- Insulates one side of a stator tooth from the coil wound round it.
- Datum: motor axis, tooth along x, y across.
- Steel to cover: from the tip's corner at (24.2, 5.4) down its shoulder to (25.6, 3.75), along the flank to x = 40.3, then outwards under the yoke. The corner at the yoke has a radius of 0.5.
- The slot's middle line lies at 15° to the tooth, at y = 10.8 under the yoke; a film 0.25 thick stands on it.
- The stack is 72 long. A plastic saddle with the same 7.5 width continues the tooth at each end.
- Wire 1.5 over the enamel is pulled tight over the liner.
- 200 V motor supply, coils at about 136 °C, later potted in resin.
- 288,000 a year.

Every tenth of a millimetre here is lost to copper, so I choose a film rather than a moulded wall: 0.25 mm polyester, in a class F grade faced with aramid paper.

Bare steel is most exposed at the ends of the stack, where the wire turns the corner. The liner is therefore 76 long and laps each saddle by 2. It also covers the tip's shoulder, since the innermost turns lie close to it.

Under the yoke it stops at y = 10.4, short of the film on the slot's middle line. The outside of the fold there has a radius of 0.55, so it clears the steel's 0.5 and lies flat on both walls.

The blank is a plain rectangle cut on a steel-rule die, then creased twice, hot, over a form. Hot creasing keeps the film from springing open before the coil holds it.

CAD program (build123d, mm):

```python
"""Slot liner."""

import math
from build123d import *

LAMINATIONS = 144
LAMINATION_T = 0.5
STACK_L = LAMINATIONS * LAMINATION_T
TOOTH_W = 7.5
TIP_W = 10.8
TIP_TO = 24.2
FLANK_FROM = 25.6
YOKE_FROM = 40.3
LINER_T = 0.25
LINER_R = 0.3
LINER_TO = 10.4
LINER_LAP = 2


def polar(r, degrees):
    return r * math.cos(math.radians(degrees)), r * math.sin(math.radians(degrees))


def lean(depth, degrees):
    return depth * math.tan(math.radians(degrees))


def outline(corners):
    """A flat face through (x, y) corners; a third number rounds that corner."""
    with BuildSketch() as flat:
        Polygon(*[c[:2] for c in corners], align=None)
        for radius in sorted({c[2] for c in corners if len(c) > 2}):
            fillet([v for v in flat.vertices() if any(c[2:] == (radius,) and math.dist(c[:2], (v.X, v.Y)) < 1e-6 for c in corners)], radius)
    return flat.sketch


SHOULDER_ANGLE = math.degrees(math.atan2((TIP_W - TOOTH_W) / 2, FLANK_FROM - TIP_TO))
LINER_L = STACK_L + 2 * LINER_LAP


def liner_side(inset):
    """The liner's course over the tip's shoulder, along the flank and on under the yoke, so far inside the slot's wall."""
    wall, yoke, bend = TOOTH_W / 2 + inset, YOKE_FROM - inset, LINER_R + LINER_T - inset
    dx, dy = polar(inset, 90 - SHOULDER_ANGLE)
    return [(TIP_TO + dx, TIP_W / 2 + dy), (FLANK_FROM + lean(inset, SHOULDER_ANGLE / 2), wall, bend), (yoke, wall, bend), (yoke, LINER_TO)]


with BuildPart() as liner:
    extrude(outline(liner_side(0) + liner_side(LINER_T)[::-1]), LINER_L / 2, both=True)

result = liner.part
```
